Under a drone's spray tank, a removable cap closes the outlet and carries the hose fitting to the pump. It comes off when the strainer behind it is cleaned.

Datum: the neck's end face; the cap goes on from there toward the tank.
- Neck: HDPE, M36 x 2 outside, threaded from 1.5 to 11 mm past the datum. A flange follows at 15 mm and must not be touched.
- Gasket: flat ring, 37 mm outside and 23 mm inside, squeezed to 1.7 mm on the neck's end.
- Hose elbow: G1/4 thread, 7 mm long, on the axis, pointing away from the tank.

The liquid is pesticide or fertiliser at no more than 35 mbar. The hose tugs lightly on the elbow in flight. 200 a year.

HDPE stands up to the chemicals and matches the neck, so both swell and shrink alike. At 200 a year the cap is bored, threaded, rounded and grooved from bar, with no mould.

The elbow sets the top's thickness. Its thread is 7 mm long, so 8 mm of plastic takes all of it, which soft HDPE needs against a tugging hose.

The skirt is 15 mm deep inside. With the gasket squeezed it ends 1.7 mm short of the flange, so the cap always tightens on the gasket. It engages 8.7 mm of the neck's thread, over four turns, which is ample at 35 mbar.

Under the top, a relief 37 mm across and 4 mm long gives the threading tool room to run out. It also centres the gasket, which has the same diameter. The outside is 44 mm, which leaves 4 mm of wall round the thread, and the top edge is rounded to 2.5 mm.

A smooth outside would give a wet glove no hold, and turning the cap by its elbow would unscrew the elbow instead. So the side has eight grooves along its length, 1.5 mm deep, which leave 2.5 mm of wall round the thread and 2 mm round the relief. A 10 mm cutter mills them, 6.6 mm wide.

CAD program (build123d, mm):

```python
"""Outlet cap. Its mouth lies on z = 0 and its top faces +z, away from the tank; the neck's end face comes to z = 13.3."""

from build123d import *

OUTLET_THREAD = 36
OUTLET_PITCH = 2
OUTLET_CAP_D = 44
OUTLET_CAP_H = 23
OUTLET_CAP_TOP = 8
THREAD_RELIEF = 1
G14_D = 13.16
GRIP_GROOVES = 8
GRIP_DEPTH = 1.5
GRIP_CUTTER_D = 10


def polygon(points, plane=Plane.XY):
    """A face through (u, v) or (u, v, corner radius), drawn anticlockwise whichever way it is given."""
    if sum(a[0] * b[1] - b[0] * a[1] for a, b in zip(points, [*points[1:], points[0]])) < 0:
        points = points[::-1]
    with BuildSketch(plane) as face:
        Polygon(*[p[:2] for p in points], align=None)
        for u, v, radius in (p for p in points if len(p) > 2):
            fillet(face.vertices().sort_by_distance((u, v, 0))[0], radius)
    return face.sketch


outside = OUTLET_CAP_D
height = OUTLET_CAP_H
top = OUTLET_CAP_TOP
thread = OUTLET_THREAD
pitch = OUTLET_PITCH
hole = G14_D

floor, relief = height - top, (thread + THREAD_RELIEF) / 2
with BuildPart() as cap:
    revolve(polygon([(thread / 2, 0), (outside / 2, 0), (outside / 2, height, 2.5), (hole / 2, height), (hole / 2, floor), (relief, floor),
                     (relief, floor - 2 * pitch), (thread / 2, floor - 2 * pitch)], Plane.XZ), Axis.Z)
    with PolarLocations(outside / 2 - GRIP_DEPTH + GRIP_CUTTER_D / 2, GRIP_GROOVES):  # the grooves give a wet glove its hold
        Cylinder(GRIP_CUTTER_D / 2, 2 * height, mode=Mode.SUBTRACT)

result = cap.part
```
